Two of these pieces, one at each side, hold an instrument case in a panel 1 to 6 mm thick that has no screw holes, and they are fitted by hand from behind once the case is through its cutout. Each 1 mm case wall has two slots in line, 13 mm long and 4 mm high, which start 18.5 and 40.5 mm behind the panel's front face. An M4 × 60 mm hexagon screw, tightened with 0.2 N m, must push on the panel's back with 0.2 / (0.2 × 0.004) = 250 N, past a cutout edge that may lie 1.8 mm from the wall; there is 20 mm free beside the cutout, and 1,000 pieces are needed a year.

The screw pushes forward on the panel, so the clamp must hold backward on the case. It is a U of 2 mm mild steel, laser cut, bent and zinc plated. A 10 mm hook on the front leg goes in under the front end of the first slot. A tongue on the rear leg then swings into the second slot and bears on its rear end. Both are 3.4 mm wide, for slots of 4 mm.

The thread is in the rear leg, and a 4.5 mm hole in the front leg guides the screw. Its axis runs 6 mm from the wall, so it lands on the panel and not in the cutout's gap. That offset also presses the rear leg to the wall, while the hook holds the front.

Beside the threaded hole the 18 mm wide leg sees 250 N × 6.5 mm / (14 × 2² / 6 mm³) = 174 MPa. In 1.5 mm sheet it would be 310 MPa, above this steel's 235 MPa yield. The clamp stands 16 mm out from the case.

The part in FreeCAD (millimetres):

```python
"""Panel clamp. Its hook goes under the front end of the front slot, then its tongue swings into the rear slot, on whose rear end it bears.
The jack screw, threaded in the rear leg and tightened with 0.2 N m, pushes on the panel's back and so presses that leg to the wall.
x runs rearward from the front leg's face, 21 mm behind the panel's front face; z runs toward the case, whose wall has its outside at z = 16."""

import math

import FreeCAD as App
import Part
from FreeCAD import Vector

M4_CLEAR = 4.5
CLAMP_L, CLAMP_W, CLAMP_H, CLAMP_T, CLAMP_NECK, CLAMP_AXIS = 32.5, 18, 16, 2, 15, 10
TONGUE_W = 3.4
HOOK = 10
HOOK_GAP = 1.4


def angle(u, v, t):
    """The section of a right-angled bend of inside radius t: its heel at the origin, its legs to u and v."""
    a, b = math.copysign(t, u), math.copysign(t, v)
    outer = 2 - math.sqrt(2)
    inner = 2 - math.sqrt(0.5)
    p1, p2 = Vector(2 * a, 0, 0), Vector(0, 0, 2 * b)
    p3, p4 = Vector(0, 0, v), Vector(a, 0, v)
    p5, p6 = Vector(a, 0, 2 * b), Vector(2 * a, 0, b)
    p7, p8 = Vector(u, 0, b), Vector(u, 0, 0)
    edges = [
        Part.Arc(p1, Vector(outer * a, 0, outer * b), p2).toShape(),
        Part.LineSegment(p2, p3).toShape(),
        Part.LineSegment(p3, p4).toShape(),
        Part.LineSegment(p4, p5).toShape(),
        Part.Arc(p5, Vector(inner * a, 0, inner * b), p6).toShape(),
        Part.LineSegment(p6, p7).toShape(),
        Part.LineSegment(p7, p8).toShape(),
        Part.LineSegment(p8, p1).toShape(),
    ]
    return Part.Face(Part.Wire(edges))


top = CLAMP_H + HOOK_GAP + CLAMP_T

front = angle(CLAMP_L / 2, CLAMP_NECK, CLAMP_T)
front = front.translated(Vector(0, -CLAMP_W / 2, 0)).extrude(Vector(0, CLAMP_W, 0))
rear = angle(-CLAMP_L / 2, CLAMP_H, CLAMP_T)
rear = rear.translated(Vector(CLAMP_L, -CLAMP_W / 2, 0)).extrude(Vector(0, CLAMP_W, 0))

hook = angle(-HOOK, CLAMP_NECK - top, CLAMP_T)
hook = hook.translated(Vector(CLAMP_T, -TONGUE_W / 2, top)).extrude(Vector(0, TONGUE_W, 0))
tongue = Part.makeBox(CLAMP_T, TONGUE_W, top - CLAMP_H, Vector(CLAMP_L - CLAMP_T, -TONGUE_W / 2, CLAMP_H))

clamp = front.multiFuse([rear, hook, tongue])

axis = Vector(0, 0, CLAMP_AXIS)
clamp = clamp.cut(Part.makeCylinder(M4_CLEAR / 2, CLAMP_T, axis, Vector(1, 0, 0)))
clamp = clamp.cut(Part.makeCylinder(2, CLAMP_L + 1, axis, Vector(1, 0, 0)))

result = clamp.removeSplitter()
Part.show(result)
```
